In a toy gripper, this piece carries the pull of a slider to a jaw's drive pin. Datum: the slider pin's axis, x toward the drive pin.

- Slider pin at x = 0 and drive pin at x = 37.2, both 9.76 mm over their corners; the link turns freely on them.
- The slider pin's heads stand 4.3 mm apart, over the link and one 2 to 2.05 mm layer. The drive pin's stand 6.35 mm apart, over the link and two such layers.
- Tension: 10 N in use, 52 N at most.
- The head of the jaw's pivot pin lies in the link's layer and sweeps a radius of 7.3 mm. Its axis stays 20 mm from the drive pin, and comes within 14.0 mm of the line through the link's pins, at about x = 23.
- A mirrored link works beside it; with the jaws shut, their centre lines lie parallel, 23 mm apart.
- 40,000 a year.

The load is small and the layer thin, so a flat bone of 2 mm plywood, cut by laser, is enough.

The pivot pin's head decides the outline. A straight bar as wide as the 17 mm slider eye would come within 14.0 − 8.5 = 5.5 mm of that pin's axis and hit the head, which needs 7.3 mm. A 10 mm waist leaves 14.0 − 5 − 7.3 = 1.7 mm.

The drive eye is 20 mm across. It clears the same head by 20 − 10 − 7.3 = 2.7 mm, and the mirrored link's eye by 3 mm with the jaws shut.

Both holes are 10 mm, for free turning. The slider eye has the least wood beside its hole, 3.5 mm on each side: 52 / (2 × 3.5 × 2) = 3.7 MPa.

The model, in build123d:

```python
"""Link. The origin lies in its slider eye. The narrow waist passes the pivot pin's rear head."""

from math import cos, hypot, radians, sin
from build123d import *

SHEET = 2
HOLE_D = 10
PIVOT_Y = 31.5
CRANK = 20  # from a jaw's pivot to its drive pin
JAW_OPEN = 62  # degrees from shut
SLIDER_PIN_X = -18
SLIDER_PIN_Y = 11.5
DRIVE_X = CRANK * sin(radians(JAW_OPEN))
DRIVE_Y = PIVOT_Y - CRANK * cos(radians(JAW_OPEN))
LINK_L = hypot(DRIVE_X - SLIDER_PIN_X, DRIVE_Y - SLIDER_PIN_Y)
LINK_WAIST = 10
DRIVE_EYE_D = 20
SLIDER_EYE_D = 17

with BuildPart() as link:
    with BuildSketch():
        Rectangle(LINK_L, LINK_WAIST, align=(Align.MIN, Align.CENTER))
        Circle(SLIDER_EYE_D / 2)
        with Locations((LINK_L, 0)):
            Circle(DRIVE_EYE_D / 2)
    extrude(amount=SHEET)
    with Locations((0, 0), (LINK_L, 0)):
        Hole(HOLE_D / 2)

result = link.part
```
